- Moving part of a 24 V pilot valve: shuts the supply seat at rest; pulled in by the coil, it opens that seat and shuts an exhaust seat.
- Datum: the supply seat's plane, x toward the coil.
- At rest it touches the seat, 0.6 mm across, in a room of 6.9 mm. A shim's face lies at x 11.2 and ends a lift of 0.2 mm. The exhaust seat's tip, 0.6 mm wide on a small cone, lies at x 10.94 and must bite 0.06 mm into rubber when pulled in.
- It slides in a 4.7 mm bobbin bore and passes a pole plate's 4.85 mm hole at x 4.
- Spring: 5.7 mm inside, 6.4 outside, between armature and pole plate; 0.43 N at 3.4 mm long.
- Exhaust air flows past it from the room to the far seat.
- 7 bar, shocks of 100 m/s², 4 cycles a second; 200,000 a year.

Weight matters as much as magnetism. At 4.5 mm across and 11 mm long, the armature weighs about 1.4 g. Shut, the 0.43 N spring faces 0.2 N of air on the seat and 0.14 N of shock, with 0.09 N to spare.

The length is the 11.2 mm to the shim less the 0.2 mm lift. A 6.5 mm head takes the spring, and a 5.5 mm step centres it.

Each end has a 1.6 mm pocket for a rubber pad 1 mm long, bonded in. Short pads swell little, so the lift keeps its value. The front pad is flush; the rear pocket is 1.2 mm deep, which sinks its pad by 0.2 mm. The exhaust seat then has 0.14 mm of opening at rest and the wanted bite when pulled in.

A flute, 1 mm wide and 0.6 deep, runs 9 mm from the pole face and carries exhaust air along the bore.

Stainless 430 is magnetic and does not rust in damp air. The part is turned from bar, its flute milled, then passivated.

The part in CadQuery (millimetres):

```python
"""Armature."""

import cadquery as cq

ARMATURE_D, ARMATURE_L, ARMATURE_FLANGE, POLE_CHAMFER = 4.5, 11, 0.6, 0.1
PAD_D, PAD_L, PAD_SUNK = 1.6, 1, 0.2  # short, so that heat and oil leave the lift as it is

ARMATURE_HEAD_D, SPIGOT, FLUTE = 6.5, (5.5, 0.4), (1, 0.6, 9)  # diameter and length under the spring; the flute's width, depth and length


def armature_outline():
    """(x, radius) from the pole face to the flange."""
    r, spigot, head, step = ARMATURE_D / 2, SPIGOT[0] / 2, ARMATURE_HEAD_D / 2, ARMATURE_FLANGE + SPIGOT[1]
    return [(ARMATURE_L, r - POLE_CHAMFER), (ARMATURE_L - POLE_CHAMFER, r), (step, r), (step, spigot), (ARMATURE_FLANGE, spigot), (ARMATURE_FLANGE, head), (0, head)]


flange_pad = cq.Workplane("YZ").circle(PAD_D / 2).extrude(PAD_L)
pole_pad = cq.Workplane("YZ", origin=(ARMATURE_L, 0, 0)).circle(PAD_D / 2).extrude(-(PAD_L + PAD_SUNK))

# the flute leads exhaust air to the core
flute = (
    cq.Workplane("XY", origin=(ARMATURE_L, 0, ARMATURE_D / 2 - FLUTE[1]))
    .slot2D(2 * FLUTE[2], FLUTE[0])
    .extrude(1)
)

armature = (
    cq.Workplane("XY")
    .polyline([(0, 0), (ARMATURE_L, 0), *armature_outline()])
    .close()
    .revolve(360, (0, 0, 0), (1, 0, 0))
    .cut(flange_pad)
    .cut(pole_pad)
    .cut(flute)
)

result = armature
```
